Carries a chain-drive gearmotor on the inside of a 4 mm steel side plate. Datum: motor axis with a new chain; depths from the plate's inner face.

- Gearmotor: its seat lies 79 mm deep. Four M6 on a 100 circle, at top, bottom and sides; shaft neck 35. A separate 4 mm plate takes its 80 pilot, and slides with it on the seat.
- Chain adjustment: the motor moves from 2 mm below to 14 above the datum. A jack block, 30 wide and 12 high, is welded on the motor's side of the seat, flush with its lower edge; its M8 screw lifts the motor and bears the chain's pull.
- Driven axle: 146 below. The short chain to it runs 48 deep and pulls 4.1 kN.
- Round that axle, keep a circle of 100 clear for a bearing housing and its screws.
- A second, longer chain leaves that axle to one side, and so crosses only that side of the mount: 20 deep, 16 wide and 12 high, with runs 107 and 185 below the datum. It needs room for slack, and its tensioner lifts the upper run by up to 11 there.
- The plate has a 130 access hole centred 6 above the datum. Keep it open.
- The tub's floor is 200 below.
- Dry, some chain grease. 80 a year.

The chain pulls 48 mm off the plate: 4.1 kN x 0.048 m is about 197 N m, which would bend a 4 mm plate between motor and axle. A short bracket would leave that span bare. I fold a channel from 5 mm S235, 150 wide outside, and let its legs run on down both sides of the axle as ribs. They are 64 deep under the motor and taper to 46, and end about 5 mm over the floor.

The legs stand 140 apart inside, clear of the 130 access hole. The web has a 38 wide slot for the shaft neck and four 6.6 slots, all with 16 mm of travel and centred 6 above the datum.

The crossing chain passes a 44 x 24 window in one rib, and a notch at its foot; the other rib is cut alike, though no chain passes it. Window and notch have 8 mm corners, so that no sharp corner starts a crack. Laser cutting makes all of these before the two folds.

The model, in FreeCAD:

```python
"""Motor mount."""

import FreeCAD as App
import Part
from FreeCAD import Vector

SPROCKET_T = 7.2
INNER_BEARING, SHORT_SPACER = -4, 16
SPROCKET_FACE = INNER_BEARING - SHORT_SPACER
GEARBOX_PCD = 100
MOUNT_DEEP = 83
MOUNT_W = 150
MOUNT_Y = (-75, 78)
MOTOR_NECK = 35
MOUNT_SLIDE, MOUNT_MIDDLE = 16, 6  # from 2 under a new chain's place to 14 over it: that takes up 28 mm, more than the two links that can then come out
MOUNT_RIB, MOUNT_HEEL, MOUNT_TOE = (68, 50), -174, -195  # the legs run on as ribs, so deep at the top and at the heel; their toes end over the floor's weld
CHAIN_WAY, CHAIN_WAY_R, CHAIN_WAY_TOP = (44, 24), 8, -84  # room in the ribs for the long chain, slack or lifted
SIDE_T = 4
PLATE = 5
CLEAR = {3: 3.4, 4: 4.5, 5: 5.5, 6: 6.6, 8: 9, 10: 11}


def bent_block(width, bottom, top, radius):
    """A block as long as the mount, with its two lower long edges rounded."""
    block = Part.makeBox(width, MOUNT_Y[1] - MOUNT_TOE, top - bottom, Vector(-width / 2, MOUNT_TOE, bottom))
    edges = [e for e in block.Edges if e.BoundBox.YLength > 1 and e.CenterOfMass.z < bottom + 0.01]
    return block.makeFillet(radius, edges)


def chain_way(y, z):
    """A rounded opening across both legs, with its upper end at y and its middle at z."""
    length, height = CHAIN_WAY
    block = Part.makeBox(MOUNT_W, length, height, Vector(-MOUNT_W / 2, y - length, z - height / 2))
    return block.makeFillet(CHAIN_WAY_R, [e for e in block.Edges if e.BoundBox.XLength > 1])


def slot(x, y, width):
    """A slot through the plate, along y, for the motor's slide."""
    r, low, high, z = width / 2, y - MOUNT_SLIDE / 2, y + MOUNT_SLIDE / 2, -MOUNT_DEEP
    a, b = Vector(x + r, low, z), Vector(x + r, high, z)
    c, d = Vector(x - r, high, z), Vector(x - r, low, z)
    wire = Part.Wire([
        Part.LineSegment(a, b).toShape(),
        Part.Arc(b, Vector(x, high + r, z), c).toShape(),
        Part.LineSegment(c, d).toShape(),
        Part.Arc(d, Vector(x, low - r, z), a).toShape(),
    ])
    return Part.Face(wire).extrude(Vector(0, 0, PLATE))


def make_motor_mount():
    """A channel on the side plate. The gearmotor slides up in its slots to tension the short chain.
    The legs run on down both sides of the bearing housing, welded all along, and bear that chain's pull. The long chain passes a window and a notch.
    The origin is on the motor's axis with a new chain, y up, but z = 0 is the side plate's outer face: depths from its inner face are 4 less than -z."""
    x, long_chain, root = MOUNT_W / 2, SPROCKET_FACE - SPROCKET_T / 2, (MOUNT_Y[0], -MOUNT_RIB[0])
    mount = bent_block(MOUNT_W, -MOUNT_DEEP, -SIDE_T, 2 * PLATE)
    mount = mount.cut(bent_block(MOUNT_W - 2 * PLATE, PLATE - MOUNT_DEEP, 0, PLATE))

    points = [(MOUNT_Y[0], -MOUNT_DEEP), root, (MOUNT_HEEL, -MOUNT_RIB[1]), (MOUNT_HEEL, long_chain), (MOUNT_TOE, long_chain), (MOUNT_TOE, -MOUNT_DEEP)]
    outline = Part.makePolygon([Vector(-x, y, z) for y, z in points + points[:1]])
    waste = Part.Face(outline).extrude(Vector(2 * x, 0, 0))
    waste = waste.makeFillet(PLATE, [e for e in waste.Edges if e.CenterOfMass.distanceToPoint(Vector(0, *root)) < 0.01])
    mount = mount.cut(waste)
    for y in (CHAIN_WAY_TOP, MOUNT_HEEL):
        mount = mount.cut(chain_way(y, long_chain))

    mount = mount.cut(slot(0, MOUNT_MIDDLE, MOTOR_NECK + 3))
    r = GEARBOX_PCD / 2
    for dx, dy in ((r, 0), (0, r), (-r, 0), (0, -r)):
        mount = mount.cut(slot(dx, MOUNT_MIDDLE + dy, CLEAR[6]))
    return mount.removeSplitter()


result = make_motor_mount()
Part.show(result)
```
